This removable cover closes the right side of a battery case, 196 mm wide and 150 mm high, from y = 42 to y = 328. From the front lower left corner (x right, y back, z up), the fixed top ends at x = 119 beyond y = 47. Its edge has a 5.5 mm lip and slots 13.5 mm long at y = 95, 185 and 275; the cover enters sideways, then slides 4 mm forward. A fixed side panel in front has notches back from y = 38.6 at z = 32 and 118. M4 nuts sit behind x = 194.8 at y = 37.5, z = 7 and 143. The rear must be closed back to x = 107.5. A bottom tray's flange, 15 mm high, is joined inside the cover's wall. Lying on this side, the case's blocks press on the wall with 180 N. Nothing may stand proud, as the case slides in a bay. Annual need is 20,000.

The sideways-then-forward motion allows hooks, so two screws are enough. The cover is 1.2 mm galvanised steel DX51D, pierced, countersunk and joggled in a progressive die and folded on the brake. Side wall, top strip and rear wall are one sheet.

Three tongues on the top strip enter the slots. Each has a toe that moves 3.6 mm past the slot's end, behind the lip, and so keeps the cover from swinging out. Two front tongues go behind the fixed side panel. They reach only 5.5 mm, so that 4 mm of travel frees them.

Two ears reach forward to the M4 nuts, with countersunk holes that keep the heads flush. The low wall overlaps the tray's flange for five spot welds. A lip 7.5 mm deep stiffens the top strip's free front edge. The 180 N passes through the wall to whatever the case lies on.

CAD program (CadQuery, mm):

```python
"""Side cover."""

from math import radians, tan
import cadquery as cq

W = 196
H = 150
T, R = 1.2, 1.2  # sheet and inside bend radius
BEND = T + R
GAP = 0.4
CORNER = 1
SEAM, TAIL, WING, COVER_END = 119, 107.5, 47, 328  # the shell's width beside and behind the cover, the cover's two ends
FIX = 7  # screws from top and bottom
JOG, JOG_ANGLE, TONGUE = 1.5, 30, 8  # a tongue's step, its ramp and its reach
SLOT = 13.5
SLOT_YS = (95, 185, 275)
SHIFT = 4
TOE, TUCK = 3.8, 5.5  # the front tongues are short, so that they come free before the toes
WELD_D, WELD_DENT = 4.5, 0.1
COVER_WELDS, COVER_WELD_Z = [SLOT_YS[1] + 45 * i for i in range(-2, 3)], 9
EAR_Y, EAR_H, COVER_Y, COVER_HOOK = 31.5, 15, 42, 43  # hooks are measured from mid-height
SCREW_YS = (23.5, 37.5)
SCREW_HEAD = 7
SCREW_HOLE = 5.4
STIFFENER, STIFFENER_H = (135, 178), 7.5  # a lip under the cover's front edge
HOOK_W = 12


def fold(points, x0, x1, tip=CORNER):
    """Sheet from x0 to x1, folded along points (y, z) with the metal on their left; the first end has round corners."""
    p = [cq.Vector(*q) for q in points]
    ways = [(b - a).normalized() for a, b in zip(p, p[1:])]
    lefts = [cq.Vector(-way.y, way.x) for way in ways]
    corners = [corner + (m + n) * (T / (1 + m.dot(n))) for corner, m, n in zip(p[1:], lefts, lefts[1:])]
    back = [p[0] + lefts[0] * T, *corners, p[-1] + lefts[-1] * T]
    sheet = cq.Workplane("YZ", origin=(x0, 0, 0)).polyline(p + back[::-1]).close().extrude(x1 - x0)

    middle = (x0 + x1) / 2
    for near, far, a, b in zip(p[1:], corners, ways, ways[1:]):
        radii = (BEND, R) if a.cross(b).z > 0 else (R, BEND)
        for corner, radius in zip((near, far), radii):
            sheet = sheet.edges(cq.selectors.NearestToPointSelector((middle, corner.x, corner.y))).fillet(radius)
    if tip:
        end = p[0] + lefts[0] * (T / 2)
        sheet = sheet.edges(
            cq.selectors.NearestToPointSelector((x0, end.x, end.y))
            + cq.selectors.NearestToPointSelector((x1, end.x, end.y))
        ).fillet(tip)
    return sheet


def place(part, origin, along, up):
    """The part with its x along the one direction and its z along the other."""
    plane = cq.Plane(origin=origin, xDir=along, normal=up)
    return cq.Workplane(obj=part.val().moved(cq.Location(plane)))


def flange(a, b, up, height, tip=CORNER):
    """A square bend whose outer corner runs from a to b; seen from up, the sheet lies on its left."""
    along = cq.Vector(*b) - cq.Vector(*a)
    bent = fold([(0, height), (0, 0), (BEND + 1, 0)], 0, along.Length, tip)
    return place(bent, a, along, up)


def tongue(root, out, inward, width, reach=TONGUE, step=JOG):
    """A joggled tongue that leaves the sheet's edge at root and steps inward, to go behind its neighbour."""
    lead = BEND * tan(radians(JOG_ANGLE / 2))
    points = [(-reach, step), (-lead - step / tan(radians(JOG_ANGLE)), step), (-lead, 0), (1, 0)]
    return place(fold(points, -width / 2, width / 2), root, cq.Vector(*inward).cross(cq.Vector(*out)), inward)


def seam_hook(y, z, inward):
    """A tongue of the cover for the slot at y. Its toe slides forward behind the shell's lip, and keeps the cover from swinging out"""
    x0, width = SEAM + GAP, SLOT - SHIFT - 2 * GAP
    tip, heel = x0 - TONGUE, y - SHIFT / 2 - width / 2
    toe = (
        cq.Workplane("XY", origin=(0, 0, z + inward * JOG))
        .polyline([
            (tip, heel - SHIFT), (x0 - BEND, heel - SHIFT), (x0 - BEND, heel - T),
            (tip + TOE, heel - T), (tip + TOE, heel + 2 * CORNER), (tip, heel + 2 * CORNER),
        ])
        .close()
        .extrude(inward * T)
        .edges("|Z and <Y")
        .fillet(CORNER)
    )
    return tongue((x0, y - SHIFT / 2, z), (-1, 0, 0), (0, 0, inward), width).union(toe)


x0, y0, y1, z0, z1 = SEAM + GAP, WING + GAP, COVER_END - BEND, T / 2, H - BEND

wall = (
    cq.Workplane("YZ", origin=(W, 0, 0))
    .polyline([
        (EAR_Y, z0), (y1, z0), (y1, z1), (y0 - 2 * T, z1), (y0 - 2 * T, H - T / 2), (EAR_Y, H - T / 2), (EAR_Y, H - EAR_H),
        (COVER_Y, H - EAR_H), (COVER_Y, EAR_H), (EAR_Y, EAR_H),
    ])
    .close()
    .extrude(-T)
    .edges("|X and <Y")
    .fillet(CORNER)
)

top = (
    cq.Workplane("XY", origin=(0, 0, H))
    .polyline([
        (x0, y0), (STIFFENER[0] - 2 * T, y0), (STIFFENER[0] - 2 * T, y0 + BEND),
        (STIFFENER[1] + 2 * T, y0 + BEND), (STIFFENER[1] + 2 * T, y0), (W - BEND, y0),
        (W - BEND, COVER_END - T), (x0, COVER_END - T),
    ])
    .close()
    .extrude(-T)
)

cover = (
    wall
    .union(flange((W, y0, H), (W, y1, H), (-1, 0, 0), BEND + 1, 0))
    .union(top)
    .union(flange((STIFFENER[1], y0, H), (STIFFENER[0], y0, H), (0, 0, -1), STIFFENER_H))
    .union(flange((W, COVER_END, z1), (W, COVER_END, z0), (-1, 0, 0), W - TAIL - GAP))  # rear wall
)
for y in SLOT_YS:
    cover = cover.union(seam_hook(y, H, -1))
for z in (-COVER_HOOK, COVER_HOOK):
    cover = cover.union(tongue((W, COVER_Y, H / 2 + z), (0, -1, 0), (-1, 0, 0), HOOK_W, TUCK))

cover = (
    cover.copyWorkplane(cq.Workplane("YZ", origin=(W, 0, 0)))
    .pushPoints([(SCREW_YS[1], FIX), (SCREW_YS[1], H - FIX)])
    .cskHole(SCREW_HOLE, SCREW_HEAD, 90, 2 * T)
    .pushPoints([(y, COVER_WELD_Z) for y in COVER_WELDS])
    .hole(WELD_D, WELD_DENT)
)

result = cover
```
